Four grooved wheels carry a sliding door's leaf along this rail, 2,000 a year. The wheels are 46 mm across and 12.5 mm wide, with a half-round groove of 3 mm radius down to a 40 mm tread, and their mid-plane lies 26 mm in front of the flat plate on which the rail is mounted. A hard push on the handle presses one wheel down with up to 565 N and another up with 335 N, and neither may leave the rail. Along the plate, from the middle of the door, wheel centres run from -875 to 465 mm, and M6 fixings wait at -800, -648, -324, 0, 324, 527 and 597 mm, level with the wheel axes. The last two also hold the door closer's reel, in front of the rail's back, and the screw at -648 bonds the rail to the earthed frame through a toothed washer under its head. The rail must stay between -940 and 634 mm, so that a trolley can leave at the right, within 33 mm of the plate and 35 mm below the axes.

Wheels pushed both down and up need a rib below and a rib above, at a fixed distance. An extruded C section in 6063 gives both, with its flat back as the mounting face. It is sawn, drilled in a jig and anodised, with the toothed washer's seat masked bare, 12 across, round the -648 hole on the inner face of the back.

The section is 62 high and 28.75 deep, with 4 mm walls. Both ribs are 5.5 wide with round crowns, to sit in the 6 wide grooves. The lower one stands 20 below the axes, at the tread. The upper stands 21.2 above, so a wheel runs free but can lift only 1.2, or 2 where the extrusion's scatter opens the gap by 0.8; at least 1 of groove always straddles each rib.

The lower flange bends at its root, 22 behind the rib. If 565 N spreads over a 50 length, the stress is 565 x 22 / 133 = 93 MPa, about half of yield.

The length is 1,555, from -939 to 616. Seven 6.6 holes in the back take the fixings.

The model, in CadQuery:

```python
"""Track. x = 0 is its own middle, 161.5 left of the door's middle; y = 0 is the plate's face, z = 0 the height of the wheel axes."""

import cadquery as cq

T = 1.5  # panels
BEND_R = 3  # inside radius of their bends; thicker sheet is bent to its own thickness
CLEAR = {3.5: 4, 4: 4.5, 4.2: 4.5, 5: 5.5, 6: 6.6, 8: 9}
UPRIGHT_X = 648
NARROW = 89
HALF_W = UPRIGHT_X + NARROW
COVER_L = 1682
COVER_X = HALF_W - COVER_L / 2
PLATE_T = 2
PLATE_Y, PLATE_HALF = T - PLATE_T, COVER_L / 2 - BEND_R - PLATE_T
LEAF_D = 33
LEAF_GAP = 10
LEAF_Y = -LEAF_GAP - LEAF_D / 2
TRACK_L = 1555
TRACK_H = 62
TRACK_WALL = 4
RIB_W = 5.5
LIFT = 1.2  # over the treads: more than the extrusion's 0.8 of scatter, less than the grooves are deep
TRACK_X = COVER_X - PLATE_HALF + 1 + TRACK_L / 2  # with the reel off, a trolley runs out at the right end
TRACK_SCREWS_X = (-800, -324, 0, 324)
TREAD_D = 40
REEL_X = 562
REEL_SCREW_X = 35
TRACK_NUTS_X = [*TRACK_SCREWS_X, REEL_X - REEL_SCREW_X, REEL_X + REEL_SCREW_X]
TRACK_HOLES_X = sorted(x - TRACK_X for x in (-UPRIGHT_X, *TRACK_NUTS_X))


def profile(y, z):
    """The workplane across the track's left end, centred on y and z."""
    return cq.Workplane("YZ", origin=(-TRACK_L / 2, y, z))


rib = LEAF_Y - PLATE_Y
depth = RIB_W / 2 - rib

track = profile(-depth / 2, 0).rect(depth, TRACK_H).extrude(TRACK_L).edges("|X").fillet(1)
channel = (
    profile(-TRACK_WALL - TRACK_H / 2, 0)
    .rect(TRACK_H, TRACK_H - 2 * TRACK_WALL)
    .extrude(TRACK_L)
    .edges("|X")
    .fillet(2)
)
track = track.cut(channel)

for side, crown in ((-1, TREAD_D / 2), (1, TREAD_D / 2 + LIFT)):  # running rib below, anti-lift rib above
    track = track.union(
        profile(rib, side * (crown + TRACK_H / 2) / 2)
        .slot2D(TRACK_H / 2 - crown, RIB_W, 90)
        .extrude(TRACK_L)
    )

holes = (
    cq.Workplane("XZ")
    .pushPoints([(x, 0) for x in TRACK_HOLES_X])
    .circle(CLEAR[6] / 2)
    .extrude(TRACK_WALL)
)

result = track.cut(holes)
```
